- Fixes a flat brace to a drone's leg, so that the front and rear legs do not rack when it lands drifting.
- Origin: the leg's axis, at the brace's mid-height.
- The leg is a 25 mm tube with one 4 mm hole through it, fore and aft, 40 mm below the origin.
- The brace is 2 mm sheet. Its face lies 27 mm inboard of the axis, and it has 4.5 mm holes 40 mm above and below the origin.
- Load: about 820 N along the leg, and 800 N fore and aft at each brace hole, in opposite directions.
- It must come off when a leg is replaced.
- Outdoor use.
- 960 a year.

The fore-and-aft forces form a couple over 80 mm, so the leg is best gripped at both brace holes. Two rings do this, each 13 mm long, 30 mm outside and bored 25.1 mm to slide on the tube.

Ring and 12 mm stem form one constant section along the leg. I extrude it in 6061 with a 24.5 mm bore, saw it to 93 mm, bore it out to 25.1 mm and mill away the middle. As extruded, the bore would stray by some 0.2 mm either way, more than its 0.1 mm of play on the tube. A bar of 6 by 12 mm stays behind and keeps the rings in line, so one pin locates both.

Each stem reaches the brace, 27 mm from the axis, and is tapped M4. From its face to the tube there are 14.5 mm, ample thread for a screw that sees about 900 N. A 4 mm hole through the lower ring takes the pin, which carries the pull along the leg.

The model, in CadQuery:

```python
"""Leg bracket."""

import cadquery as cq

BOND = 0.1  # play of the rings on the leg, in diameter
LEG_D = 25
FITTING_D = 30
BRACKET_PITCH, BRACKET_RING, BRACKET_W = 80, 13, 12
BRACKET_BAR, BRACKET_BACK = 21, 27
CORNER = 3.5  # fillets between ring and stem
HEAD_POCKET_R = 5.5
SPRING_PIN_D = 4  # nominal diameter: that of the drilled hole

LEG_FIT = LEG_D + BOND

half = BRACKET_PITCH / 2
height = BRACKET_PITCH + BRACKET_RING

# A ring on a stem, seen along the leg.
stem = cq.Workplane("XY", origin=(-BRACKET_BACK, 0, 0)).box(
    BRACKET_BACK, BRACKET_W, height, centered=(False, True, True)
)
bracket = (
    cq.Workplane("XY")
    .cylinder(height, FITTING_D / 2)
    .union(stem)
    .edges("|Z")
    .filter(lambda e: -FITTING_D / 2 < e.Center().x < 0)
    .fillet(CORNER)
    .faces(">Z")
    .workplane(origin=(0, 0, 0))
    .hole(LEG_FIT)
)

# The opening between the two rings
opening = (
    cq.Workplane("XY", origin=(-BRACKET_BAR, 0, 0))
    .box(
        BRACKET_BAR + 2 * LEG_D,
        2 * LEG_D,
        BRACKET_PITCH - BRACKET_RING,
        centered=(False, True, True),
    )
    .edges("|Y")
    .fillet(HEAD_POCKET_R)
)

# Holes through the stem, one at each ring
stem_holes = (
    cq.Workplane("YZ")
    .pushPoints([(0, -half), (0, half)])
    .circle(4 / 2)
    .extrude(-BRACKET_BACK)
)

pin_hole = (
    cq.Workplane("XZ")
    .center(0, -half)
    .circle(SPRING_PIN_D / 2)
    .extrude(LEG_D, both=True)
)

result = bracket.cut(opening).cut(stem_holes).cut(pin_hole)
```
